- Closes the inboard side of a geared wheel hub on a robotic mower and turns with it, at 47 rpm.
- Datum: the joint face on the hub; z outboard, towards the wheel.
- Hub: bore 110.04 mm, flange 144 mm, five tapped M4 holes on a 131 mm circle.
- Carries the outer ring of a 6002 bearing (32 × 9 mm), from z -7 to z 2. It must run true with the hub's bore, as the second bearing sits in the hub.
- Carries a shaft seal 18 × 28 × 7 mm, inboard of the bearing.
- Radial load on this bearing: 140 N in a bump.
- Room: motor parts from z 5; the chassis at z -22 near the axle and at z -15 from a radius of 60 to 72 mm.
- Wet grass, soil and hose water outside; the joint must stay tight.
- Quantity: 16,000 a year.

Three diameters must share one axis: spigot, bearing seat and seal seat. I die-cast the lid in A380 and turn all three, with the joint face, in one chucking. The spigot is 110.00 mm in the hub's 110.04. The bearing seat is 31.98 mm, a light press, and ends in a shoulder at z -7. The seal's 28 mm bore runs on from there to z -16, which leaves 2 mm between seal and bearing. A sharp edge at z -16 can cut the seal's jacket as it is pressed in, and water then gets past. So the bore ends in a chamfer 1 mm long that opens to 28.6 mm, turned in the same chucking; 6 of the seal's 7 mm still sit in the straight bore.

The joint is sealed by a 115 × 2 mm O-ring between the spigot and the screws. Its groove is 1.5 mm deep, so the cord is squeezed by a quarter. The groove and the screw holes are cast with draft and need no machining. The flange is 4.5 mm thick, to leave 3 mm under the groove, and the web inside it is 3 mm. A small flat on the rim gives the casting gate a straight edge to be trimmed from.

The model, in CadQuery:

```python
"""Hub lid."""

import math
import cadquery as cq


def polar(radius, count, first=0.0):
    return [(radius * math.cos(a), radius * math.sin(a)) for a in (math.radians(first + 360 * k / count) for k in range(count))]


O_RING, O_GROOVE = 2, (2.8, 1.5)  # cord; width and depth of its groove
AXLE_D = 15

HUB_BEARING, HUB_SEAL = (AXLE_D, 32, 9, 20.4), (18, 28, 7)  # 6002: bore, outside, width, inner ring; shaft seal
INNER_BEARING_Z = -7
HUB_SEAT = HUB_BEARING[1] - 0.02
SEAL_LEAD_IN = (0.3, 1)  # the chamfer that the shaft seal is pressed in through: depth, length
RETAINING_GAP = 0.04
GEAR_RING = (110, 79, 27.5, 42)
HUB_FLANGE = 144
LID_FLANGE_Z = -4.5
LID_SCREWS = polar(65.5, 5, 36)
HUB_O_RING = 115
HUB_BORE = GEAR_RING[0] + RETAINING_GAP


def lid_profile():
    """The lid's (radius, z) corners, to be revolved about Z."""
    spigot, seat, seal = HUB_BORE / 2 - 0.02, HUB_SEAT / 2, HUB_SEAL[1] / 2
    top, end = INNER_BEARING_Z + HUB_BEARING[2], INNER_BEARING_Z - HUB_SEAL[2] - 2
    cord, (wide, deep) = (HUB_O_RING + O_RING) / 2, O_GROOVE
    groove = [(cord + side * (wide / 2 + (z + deep / 2) * 0.1), z) for side, z in ((1, 0), (1, -deep), (-1, -deep), (-1, 0))]
    drop, run = SEAL_LEAD_IN
    return [
        (seal, end + run), (seal + drop, end), (seal + 3, end),
        (seal + 3.4, INNER_BEARING_Z - 3), (seat + 3.4, INNER_BEARING_Z - 2), (seat + 4, -3.5),
        (spigot - 1, -3.5), (spigot, LID_FLANGE_Z), (HUB_FLANGE / 2 - 0.2, LID_FLANGE_Z), (HUB_FLANGE / 2, 0),
        *groove,
        (spigot, 0), (spigot, 2.4), (spigot - 0.6, 3), (spigot - 3, 3), (spigot - 3.5, -0.5),
        (seat + 3.6, -0.5), (seat + 3.3, top), (seat + 0.5, top), (seat, top - 0.5),
        (seat, INNER_BEARING_Z), (seal, INNER_BEARING_Z),
    ]


GATE_LAND = HUB_FLANGE / 2 - 1.2  # the flat on the lid's rim that it is fed through

depth = 1 - LID_FLANGE_Z  # the cutters start 1 above the flange

lid = cq.Workplane("XZ").polyline(lid_profile()).close().revolve(360, (0, 0, 0), (0, 1, 0))

# the flat, with 1 degree of draft
grow = depth * math.tan(math.radians(1))
gate = (
    cq.Workplane("XY", origin=(GATE_LAND + 5, 0, 1))
    .rect(10, 40)
    .workplane(offset=-depth)
    .rect(10 + 2 * grow, 40 + 2 * grow)
    .loft(ruled=True)
)

# the screw holes, with 2 degrees of draft
hole = cq.Solid.makeCone(
    4.7 / 2, 4.7 / 2 - depth * math.tan(math.radians(2)), depth, cq.Vector(0, 0, 1), cq.Vector(0, 0, -1)
)
holes = cq.Workplane("XY").pushPoints(LID_SCREWS).eachpoint(lambda loc: hole.moved(loc))

result = lid.cut(gate).cut(holes)
```
